The sensor head of a sewer float hangs its two measuring arms between a pair of upright cheeks; design the one on the near side. The pivot axis is the datum. The room begins 27 mm off the middle plane. A bearing housing seats 40 mm out, with a 39.96 mm pilot pointing inward, and has three M5 threads on a 30 mm radius, at 60°, 180° and 300° from aft. Below, at 77 mm, lies a foot with 6.6 mm holes 35 mm ahead and aft. Above, at 60 mm, lies a top plate, with 5.5 mm holes 34 mm ahead and 32 mm aft. The holes of both plates lie 34 mm off the middle plane. Two 10 × 70 mm stop pins span both cheeks: one is 87.5 mm ahead and 52.7 mm up, the other 44.4 mm aft and 16 mm down. The arms load them with up to 325 and 530 N, half or less here. One a year, in wet air.

What matters here is where the stops lie relative to the pivot, since they set one end of each arm's swing. I mill the cheek from 12 mm aluminium plate, and cut the 40 mm pilot bore and both pin seats in one set-up.

The seats are blind, 10.1 mm across and 7.2 mm deep. The two cheeks so trap the 70 mm pins with 0.4 mm of end play, and no fastener is needed. A standard pin of this length may measure up to 70.75 mm, which would hold the cheeks 0.35 mm apart, so I measure each pin and grind a longer one down to 70 mm. Half of 530 N on a 10 mm pin gives less than 4 MPa in the seat.

The plate stands on a base 106 mm long. A nose runs forward to 100 mm along the top edge, to carry the forward pin and support the top plate. M5 threads in the upper edge and M6 threads in the lower one take the neighbouring plates. An arch, 44 mm wide and 26 mm high, opens the lower edge between the M6 threads.

CAD program (build123d, mm):

```python
"""Near cheek.

Its origin is where the pivot axis meets the outer face, 40 mm off the middle plane; x runs aft, y up and z outward.
"""

from math import cos, radians, sin, tan
from typing import NamedTuple
from build123d import *

BAR_T = 5
BAR_Z = 184
BAR_TOP = BAR_Z + BAR_T
BLOCK_H = 15
RAIL_T = 3
RAIL_Z = BAR_TOP + BLOCK_H
DECK = RAIL_Z + RAIL_T
PIVOT_X, PIVOT_Z = 748, 290
CHEEK_T, CHEEK_Y = 12, 40  # to the outer face
CHEEK_FORE, CHEEK_AFT, CHEEK_TOP, CHEEK_NOSE, CHEEK_NOSE_H = 52, 54, 60, 100, 24
FOOT_T = 6
FOOT_PITCH = 122
CHEEK_PITCH = 70
CHEEK_ARCH = (44, 26)
CHEEK_BOTTOM = PIVOT_Z - DECK - FOOT_T
TOP_SCREWS = (-34, 32)  # from the pivot
PILOT_D = 40
HOUSING_SCREWS = (30, range(60, 360, 120))  # radius, angles
PIN_L = 70
PIN_SEAT_D = 10.1
BUFFER_D = 26
PIN_DEPTH = PIN_L / 2 - (CHEEK_Y - CHEEK_T) + 0.2


class Arm(NamedTuple):
    angle: float  # from the horizontal, as it stands
    swing: float  # to its other stop
    offset: float  # of the tube from the pivot
    root: float  # where the socket begins
    length: float  # to the wheel's axle


UPPER, LOWER = Arm(82, 76, 70, 0, 865), Arm(3, 70.5, 88, -12, 1240)
LEVER_HUB = 15
TAIL_CONTACT = 38
SOCKET_D = 22
UPRIGHT_CONTACT = 40  # where the socket meets its buffer
PITCH = {3: 0.5, 4: 0.7, 5: 0.8, 6: 1, 8: 1.25, 10: 1.5, 11: 1, 12: 1.5, 14: 1.5, 16: 1.5, 20: 1.5}
CLEAR = {3: 3.4, 4: 4.5, 5: 5.5, 6: 6.6, 10: 11}
DRILL_POINT = 118
UP = (0, 0, 1)
FAR = (0, 1, 0)
NEAR = (0, -1, 0)
ON_BASE, HANGING = (Align.CENTER, Align.CENTER, Align.MIN), (Align.CENTER, Align.CENTER, Align.MAX)


class Bore(NamedTuple):
    at: tuple
    way: tuple
    d: float
    depth: float  # of the full diameter
    thread: float = 0  # tapped length; d is then the major diameter
    sink: float = 0  # countersink


def tapped(at, way, d, length):
    return Bore(at, way, d, length + 2 * PITCH[d], length)


def drill(bores):
    """Cuts drilled, tapped and countersunk holes in the piece that is being built."""
    for b in bores:
        core = (b.d - PITCH[b.d] if b.thread else b.d) / 2
        mouth = [(b.sink / 2, 0), (b.d / 2, (b.sink - b.d) / 2)] if b.sink else [(b.d / 2, 0)]
        wall = [(b.d / 2, b.thread), (core, b.thread)] if b.thread else []
        point = b.depth + core / tan(radians(DRILL_POINT / 2))
        side = Plane(b.at, z_dir=b.way)
        with BuildSketch(Plane(b.at, x_dir=side.x_dir, z_dir=-side.y_dir)) as section:
            Polygon((0, 0), *mouth, *wall, (core, b.depth), (0, point), align=None)
        revolve(section.sketch, Axis(b.at, b.way), mode=Mode.SUBTRACT)


def outline(corners, plane=Plane.XY):
    """A sketch through (x, y) or (x, y, corner radius)."""
    with BuildSketch(plane) as flat:
        Polygon(*[c[:2] for c in corners], align=None)
        for c in corners:
            if len(c) > 2:
                fillet(flat.vertices().sort_by_distance((c[0], c[1], 0))[0], c[2])
    return flat.sketch


def polar(radius, angles, z=0):
    return [(radius * cos(radians(a)), radius * sin(radians(a)), z) for a in angles]


def at(origin, z_dir=UP, x_dir=None):
    return Plane(origin, x_dir=x_dir, z_dir=z_dir).location


def arm_frame(arm, swing=0):
    """x along the arm, y from the pivot toward the tube, z out along the arm's own shaft."""
    a = radians(arm.angle - swing if arm is UPPER else -arm.angle - swing)
    return at((PIVOT_X, 0, PIVOT_Z), NEAR if arm is UPPER else FAR, (cos(a), 0, sin(a)))


def on_arm(arm, u, v=0, w=0, swing=0):
    """A point u along the arm and v beside its tube."""
    return tuple((arm_frame(arm, swing) * Pos(u, arm.offset + v, w)).position)


STOP_PINS = [on_arm(UPPER, UPRIGHT_CONTACT, (SOCKET_D + BUFFER_D) / 2),
             on_arm(LOWER, LEVER_HUB + BUFFER_D / 2, -LOWER.offset - TAIL_CONTACT, swing=LOWER.swing)]
FOOT_X, CHEEK_X = ([PIVOT_X + k * pitch / 2 for k in (-1, 1)] for pitch in (FOOT_PITCH, CHEEK_PITCH))


def cheek_outline(up):
    """up is 1 for the near cheek and -1 for its mirror image."""
    nose, w, crown = CHEEK_TOP - CHEEK_NOSE_H, CHEEK_ARCH[0] / 2, CHEEK_ARCH[1] - CHEEK_BOTTOM
    arch = [(-w, -CHEEK_BOTTOM), (-w, crown, 12), (w, crown, 12), (w, -CHEEK_BOTTOM)]
    corners = [(-CHEEK_FORE, -CHEEK_BOTTOM), *arch, (CHEEK_AFT, -CHEEK_BOTTOM), (CHEEK_AFT, CHEEK_TOP), (-CHEEK_NOSE, CHEEK_TOP), (-CHEEK_NOSE, nose, 2), (-CHEEK_FORE, nose, 6.5)]
    return outline([(c[0], up * c[1], *c[2:]) for c in corners[::up]], Plane.XY.offset(-CHEEK_T))


def cheek_bores(up):
    return ([Bore(p, UP, CLEAR[5], CHEEK_T + 1) for p in polar(*HOUSING_SCREWS, -CHEEK_T)]
            + [tapped((x, up * CHEEK_TOP, -CHEEK_T / 2), (0, -up, 0), 5, 14) for x in TOP_SCREWS]
            + [tapped((x - PIVOT_X, -up * CHEEK_BOTTOM, -CHEEK_T / 2), (0, up, 0), 6, 16) for x in CHEEK_X])


def pin_seats(up):
    return [(x - PIVOT_X, up * (z - PIVOT_Z), -CHEEK_T) for x, _, z in STOP_PINS]


with BuildPart() as cheek:
    extrude(cheek_outline(1), CHEEK_T, dir=UP)
    Cylinder(PILOT_D / 2, CHEEK_T, align=HANGING, mode=Mode.SUBTRACT)
    with Locations(*pin_seats(1)):
        Cylinder(PIN_SEAT_D / 2, PIN_DEPTH, align=ON_BASE, mode=Mode.SUBTRACT)
    drill(cheek_bores(1))

result = cheek.part
```
